Between a plant's water pipe and the flank of an electrolyzer stack, this part carries 65 l/min of deionised water at 3 bar and up to 80 °C. Each stack has one at its inlet and one at its outlet, where about 80 l/min of moist oxygen from the cells comes along with the water. Its flat seat meets two 24 mm ports, at x ±38.5 mm from the datum midway between them, each ringed by an O-ring in the neighbour's face; M8 threads there lie in rows 21.5 mm above and below the ports, at x ±15.5, ±61.5 and ±125. A pipe of 42.4 mm, with a 38.9 mm spigot 4 mm long, is welded on at x = −140, parallel to the seat and 37.5 mm out from it. The room is 70 mm high, 70 deep and ends at x = 90; 200 are needed a year.

One long bore with two side ports does the job. At 30 mm it carries 65 l/min at 1.5 m/s; at the outlet, water and oxygen together make 145 l/min and 3.4 m/s, which 316L stands well. It is drilled 192 mm deep from the pipe's end and stops just past the second port, so the far end needs no plug. A 39 mm counterbore centres the pipe's spigot for welding.

The body is 316L, which suits clean water and moist oxygen at 3 bar, and welds to the pipe. Cutting oil is washed out before the part is fitted, since oil can catch fire in oxygen. It is a block 210 × 60 × 60 mm, milled from solid, as 200 a year don't pay for a casting pattern and its machining.

Ten M8 screws pass above and below the bore, with 2 mm of wall to it, enough at 3 bar. Notches 17 wide and 7.5 deep take their heads and open to the edge, so a cutter can run straight in. The outer corners are bevelled by 7. The seat stays flat, since the O-rings lie in the neighbour.

CAD program (CadQuery, mm):

```python
"""Manifold. It meets the side plate at y = 0."""

import cadquery as cq

EDGE_BREAK = 0.5
ROD_PITCH_X = 77
HEAD_W = 275
PORT_D = 24
PORT_XS = (-ROD_PITCH_X / 2, ROD_PITCH_X / 2)
SIDE_T = 15
SIDE_SCREW_X = 125
MANIFOLD_FROM, MANIFOLD_TO, MANIFOLD_W, MANIFOLD_H, MANIFOLD_CHAMFER = -140, 70, 60, 60, 7
MANIFOLD_BORE, MANIFOLD_BORE_L = 30, 192  # 1.5 m/s at 65 l/min
SCREW_ROW = 21.5
SCREW_COLUMNS = sorted(side * x for x in (15.5, 61.5, SIDE_SCREW_X) for side in (-1, 1))  # the last is spare
SIDE_TAPS = [(x, side * SCREW_ROW) for x in SCREW_COLUMNS for side in (-1, 1)]
MANIFOLD_SCREWS = [(x, z) for x, z in SIDE_TAPS if x < MANIFOLD_TO]
MANIFOLD_SCREW_HOLE = 9
MANIFOLD_NOTCH_W = 17
MANIFOLD_NOTCH_DEPTH = 7.5
PIPE_Y = 190
MANIFOLD_BORE_Y = HEAD_W / 2 + SIDE_T - PIPE_Y
PIPE_SPIGOT_D = 39
PIPE_SPIGOT_L = 4

blank = cq.Workplane("XY", origin=(MANIFOLD_FROM, -MANIFOLD_W, 0)).box(
    MANIFOLD_TO - MANIFOLD_FROM, MANIFOLD_W, MANIFOLD_H, centered=(False, False, True)
)
section = blank.edges("|X and <Y").chamfer(MANIFOLD_CHAMFER)
outline = blank.edges("|Y").chamfer(MANIFOLD_CHAMFER)
bevelled = blank.edges("|Z and >X and <Y").chamfer(MANIFOLD_CHAMFER)  # the bevel at the closed end

outside = cq.Workplane("XZ", origin=(0, -MANIFOLD_W, 0))
notch_l = 2 * SCREW_ROW + MANIFOLD_NOTCH_W

manifold = (
    section.intersect(outline)
    .intersect(bevelled)
    # notches for the screws' heads, open to the edge, the last two also to the end
    .copyWorkplane(outside)
    .pushPoints([(x, 2 * z) for x, z in MANIFOLD_SCREWS])
    .slot2D(notch_l, MANIFOLD_NOTCH_W, 90)
    .cutBlind(-MANIFOLD_NOTCH_DEPTH)
    .copyWorkplane(outside)
    .pushPoints([(x + SCREW_ROW, z) for x, z in MANIFOLD_SCREWS[-2:]])
    .slot2D(notch_l, MANIFOLD_NOTCH_W)
    .cutBlind(-MANIFOLD_NOTCH_DEPTH)
    .copyWorkplane(outside)
    .pushPoints(MANIFOLD_SCREWS)
    .hole(MANIFOLD_SCREW_HOLE)
    .copyWorkplane(cq.Workplane("ZY", origin=(MANIFOLD_FROM, MANIFOLD_BORE_Y, 0)))
    .pushPoints([(0, 0)])
    .cboreHole(MANIFOLD_BORE, PIPE_SPIGOT_D, PIPE_SPIGOT_L + EDGE_BREAK, MANIFOLD_BORE_L)
    .copyWorkplane(cq.Workplane("ZX"))
    .pushPoints([(0, x) for x in PORT_XS])
    .hole(PORT_D, -MANIFOLD_BORE_Y)
)

result = manifold
```
